On top of a lifting robot sits a box that raises the load. This is the box's bottom. Positions are from its centre, x by y.

- The box measures 350 × 380 mm outside. Its walls, 15 mm thick, follow the edge, with ribs at y ±80. They are held by 4 × 35 mm wood screws from below, at (±125, ±182.5), (±167.5, ±125) and (±125, ±80).
- Four load cells carry it on 53 × 36 mm pads centred near (±148.5, ±110), each with an M6 thread at (±149, ±110).
- Above 500 kg, four stops press on Ø24 washers glued underneath at (±163, ±159).
- Load: 735 N a cell at 300 kg; about 2.5 kN a stop at 1,500 kg.
- Humidity varies. It should be cheap to replace.

The end walls stand right above the load cells and the stops, so this panel is mostly squeezed, not bent. Plywood 12 mm thick is enough. It is laser-cut to 350 × 380 mm, then drilled in a jig and painted.

Twelve countersunk holes from below take the wood screws flush, so nothing fouls what lies underneath. They leave 23 mm of each screw in the walls and ribs.

The four bolt holes are Ø8 for M6 bolts, because plywood swells and must not push sideways on the load cells. The bolts are drawn up to only 2 N m, so that the panel slips under them before it pushes hard; medium threadlocker keeps them from shaking loose. Between the ribs nothing bears, so a 270 × 120 mm window comes out.

The tight spot is under the stops. A washer has about 400 mm², but it reaches 9 mm inward past the end wall, which backs only some 250 mm² of it: 2.5 kN on that is up to 10 MPa across the plywood's face. That needs a load test.

The model, in build123d:

```python
"""Riser floor."""

from build123d import *

WOOD_D = 4
WOOD_CLEAR = 4.5
CORNERS = [(1, -1), (1, 1), (-1, 1), (-1, -1)]
BEAM_X = 122
BEAM_Y = 110
BEAM_SCREW = 27
RISER_HOLE = 8
RISER, RISER_FLOOR, RISER_WALL, RIB_Y = (350, 380, 82), 12, 15, 80
RISER_SCREW = 125
RISER_WINDOW = (270, 120)
FLIP = Rot(180, 0, 0)


def under(z, points):
    """Places that look down at height z."""
    return [Pos(x, y, z) * FLIP for x, y in points]


RISER_BOLTS = [(a * (BEAM_X + BEAM_SCREW), b * BEAM_Y) for a, b in CORNERS]
WALL_X, WALL_Y = (RISER[0] - RISER_WALL) / 2, (RISER[1] - RISER_WALL) / 2
WALL_SCREWS = [p for a, b in CORNERS for p in ((a * RISER_SCREW, b * WALL_Y), (a * WALL_X, b * RISER_SCREW))]
RIB_SCREWS = [(a * RISER_SCREW, b * RIB_Y) for a, b in CORNERS]


def wood_screw_hole(depth):
    CounterSinkHole(WOOD_CLEAR / 2, WOOD_D, depth, 90)


with BuildPart() as floor:
    with BuildSketch():
        Rectangle(*RISER[:2])
        RectangleRounded(*RISER_WINDOW, 20, mode=Mode.SUBTRACT)
    extrude(amount=RISER_FLOOR)
    with Locations(*under(0, WALL_SCREWS + RIB_SCREWS)):
        wood_screw_hole(RISER_FLOOR)
    with Locations(*RISER_BOLTS):
        Hole(RISER_HOLE / 2)

result = floor.part
```
